- Purpose: guide the locking pin of a robot joint's brake, and stop it at the end of its stroke.
- The pin is hardened steel, 5 across. Its armature, 6 across, must land 1 above the datum after a stroke of 3.
- Datum: the shoulder in an aluminium plate on which this part rests. Below it the plate has an 8 mm hole, 5 long; above it, a bore of 9.25.
- Below the plate a star wheel turns. Its middle is 2 under the plate's lower face. When the pin catches it, it pushes sideways with up to 112 N.
- The pin must drop in under 3 ms with a spring of about 2 N, so it may not stick.
- Grease mist may reach it. No service for life.
- Needed: 48,000 a year.

The pin hits sideways just outside the plate. Over a 6 mm guide, 112 N at 2 mm overhang becomes 112 × 8/6 = 149 N on the lower edge. Bare aluminium would bruise there and trap the pin, so the guide is 100Cr6, hardened like the pin.

It is a small flanged bush: turned from bar, parted off, hardened, then ground inside and out. The bore is 5.15 mm. That 0.15 mm of play lets the pin fall freely.

The shank is 8.03 mm across, a press fit in the 8 mm hole, and ends flush with the plate's lower face for the shortest overhang. A chamfer leads it in.

The flange, 9 mm across and 1 mm thick, fits the upper bore. It sets the depth, and its hard top face is the armature's stop.

If the shank met the flange in a plain corner, a grinding wheel could not reach into it. The radius it leaves, some 0.2 mm, would hold the flange off its shoulder by up to as much. So the shank has a groove right under the flange, 0.5 mm wide and 0.2 mm deep, where the wheel runs out. Behind it 1.2 mm of wall remains, and below it 4.2 mm of the shank still grips the hole.

CAD program (build123d, mm):

```python
"""Pin guide. The datum, the plate's shoulder under the flange, lies at z = 5.5; z runs up toward the armature."""

import math
from build123d import *

TIGHT = 0.015  # interference a side in a press fit
SLEEVE_TOP = 5
SPIGOT = 4.5
PIN_D = 5
PIN_PLAY = 0.075
PIN_FLOOR = 6.5
GUIDE_D = 8
GUIDE_FLANGE = (9, 1)
GUIDE_GROOVE = (0.5, 0.2)  # under the flange, where the grinding wheel runs out: wide, deep


def chamfered(corners):
    """The points of an outline whose corners (r, z, size) are chamfered."""
    points = []
    for before, here, after in zip(corners[-1:] + corners[:-1], corners, corners[1:] + corners[:1]):
        for other in (before, after) if len(here) > 2 else ():
            share = here[2] / math.dist(here[:2], other[:2])
            points.append(tuple(a + (b - a) * share for a, b in zip(here[:2], other[:2])))
        if len(here) == 2:
            points.append(here)
    return points


def section(corners):
    """Half the section of a round piece, from corners (r, z)."""
    return Face(Wire.make_polygon([(r, 0, z) for r, z in chamfered(corners)]))


def pin_guide_profile(stock=0):
    """The hardened bush in which each brake pin runs; stock is what the lathe leaves for grinding."""
    (flange, thick), bore, seat, low = GUIDE_FLANGE, PIN_D / 2 + PIN_PLAY - stock, GUIDE_D / 2 + TIGHT + stock, SLEEVE_TOP - SPIGOT
    (wide, deep), shoulder = GUIDE_GROOVE, PIN_FLOOR - thick
    root = seat - stock - deep  # the groove is turned to size, and not ground
    return [(bore, low), (seat, low, 0.3 + stock), (seat, shoulder - wide), (root, shoulder - wide), (root, shoulder), (flange / 2, shoulder), (flange / 2, PIN_FLOOR), (bore, PIN_FLOOR)]


corners = pin_guide_profile()

with BuildPart() as part:
    revolve(section(corners), Axis.Z)

result = part.part
```
